- Thumb piece on the steel arm of a latch. Pushing it sideways frees a server power supply from its bay.
- Datum: centre of a 2 mm hole in the arm; x toward the pull handle, y toward the module's panel, z up.
- Arm: 0.8 mm thick, centred on z = 0, 5.75 mm wide. It ends at y −3 and is flat back to y 3.3.
- The panel's face is at y 10. On assembly the arm, with this piece on it, passes through a slot there, 10.8 mm wide and 4.1 mm high.
- A mains inlet lies 4.1 mm below the datum; the handle starts at x 20.4.
- Thumb force 16 N toward +x, with about 5 mm of travel.
- Indoor air near warm exhaust; flame-retardant material is required.
- 100,000 a year.

Moulding the tab straight onto the arm avoids a clip or glue joint in a piece that has to pass a 4.1 mm slot. I make it 4 mm thick in flame-retardant PC-ABS, which leaves 1.6 mm above and below the steel. Plastic fills the arm's 2 mm hole and keys the tab against being pulled off.

The arm lies in the parting plane, so both halves taper away from it at 1°. The tab is 8.8 mm wide and 12.5 mm long. Its rear stays on the flat part of the arm.

The side that the thumb pushes is full width at the back, then slopes to a 3.4 mm nose, so the thumb can come in from the front. The two corners of the nose are rounded to 1.8 mm and the outer edges to 0.3 mm. The nose has no steel inside, so a shallow hole from below cores it and keeps the walls more even.

The model, in FreeCAD:

```python
"""Release tab."""

import math

import FreeCAD as App
import Part
from FreeCAD import Vector

W = 54.5
T = 0.8
LEAF_T, LEAF_R = 0.8, 3.2
LEAF_X = -W / 2 + T
ARM_X = -16.7
TONGUE_Y, KEY_HOLE = -13, 2
ARM_LEFT = LEAF_X + LEAF_R + LEAF_T
TAB_X, TAB_Y, TAB_H, TAB_SHOULDER, TAB_NOSE, TAB_DRAFT = (-24.5, -15.7), (-7, -19.5), 4, -12.5, 3.4, 1
TAB_AT = ((ARM_LEFT + ARM_X) / 2, TONGUE_Y + 3)

Z = Vector(0, 0, 1)


def drafted(corners, height, angle):
    """Solid on a counterclockwise outline, narrowing upwards, its hollow corners rounded as cones."""
    count = len(corners)
    inset = height * math.tan(math.radians(angle))
    inward = [Z.cross(corners[(i + 1) % count] - corners[i]).normalize() for i in range(count)]
    faces, arrive, leave, arcs = [], [], [], {}
    for i, corner in enumerate(corners):
        before, after = inward[i - 1], inward[i]
        top = corner + Z * height
        if before.cross(after).z > 0:
            point = top + (before + after) * (inset / (1 + before.dot(after)))
            arrive.append(point)
            leave.append(point)
        else:
            start, end = top + before * inset, top + after * inset
            middle = top + (before + after).normalize() * inset
            arrive.append(start)
            leave.append(end)
            arcs[i] = Part.Arc(start, middle, end).toShape()
            turn = math.degrees(before.getAngle(after))
            faces.append(Part.makeLine(corner, start).revolve(corner, Vector(0, 0, -1), turn))

    rim = []
    for i in range(count):
        j = (i + 1) % count
        if i in arcs:
            rim.append(arcs[i])
        rim.append(Part.makeLine(leave[i], arrive[j]))
        side = [corners[i], corners[j], arrive[j], leave[i], corners[i]]
        faces.append(Part.Face(Part.makePolygon(side)))
    faces.append(Part.Face(Part.makePolygon(corners + corners[:1])))
    faces.append(Part.Face(Part.Wire(rim)))

    shell = Part.makeShell(faces)
    shell.sewShape()
    return Part.makeSolid(shell)


def tab_body():
    """About the hole in the latch arm that keys it."""
    (left, right), (rear, tip) = TAB_X, TAB_Y
    outline = [
        (left, rear),
        (left, TAB_SHOULDER),
        (left + 2.3, TAB_SHOULDER - 1.8),
        (right - TAB_NOSE, tip),
        (right, tip),
        (right, rear),
    ]
    corners = [Vector(x - TAB_AT[0], y - TAB_AT[1], 0) for x, y in outline]
    tab = drafted(corners, TAB_H / 2, TAB_DRAFT)
    # Only the two upright corners of the nose are rounded
    nose_y = tip - TAB_AT[1]
    nose = [e for e in tab.Edges if e.BoundBox.ZLength > 1 and e.CenterOfMass.y < nose_y + 1]
    tab = tab.makeFillet(1.8, nose)
    top = max(tab.Faces, key=lambda f: f.CenterOfMass.z)
    tab = tab.makeFillet(0.3, top.Edges)
    tab = tab.fuse(tab.mirror(Vector(0, 0, 0), Z))
    core = Part.makeCone(
        1.3,
        1.2,
        1.9,
        Vector(right - 2.7 - TAB_AT[0], TONGUE_Y - 2.6 - TAB_AT[1], -TAB_H / 2),
    )
    core = core.makeFillet(0.5, [max(core.Edges, key=lambda e: e.CenterOfMass.z)])
    return tab.cut(core)  # nose cored from below


def latch_in_tab():
    """The flat tongue of the latch arm, with its key hole, run out past the tab's rear."""
    front, back = TONGUE_Y - TAB_AT[1], TAB_Y[0] - TAB_AT[1] + 1
    width = ARM_X - ARM_LEFT
    tongue = Part.makeBox(width, back - front, LEAF_T, Vector(-width / 2, front, -LEAF_T / 2))
    key = Part.makeCylinder(KEY_HOLE / 2, TAB_H, Vector(0, 0, -TAB_H / 2))
    return tongue.cut(key)


result = tab_body().cut(latch_in_tab())
Part.show(result)
```
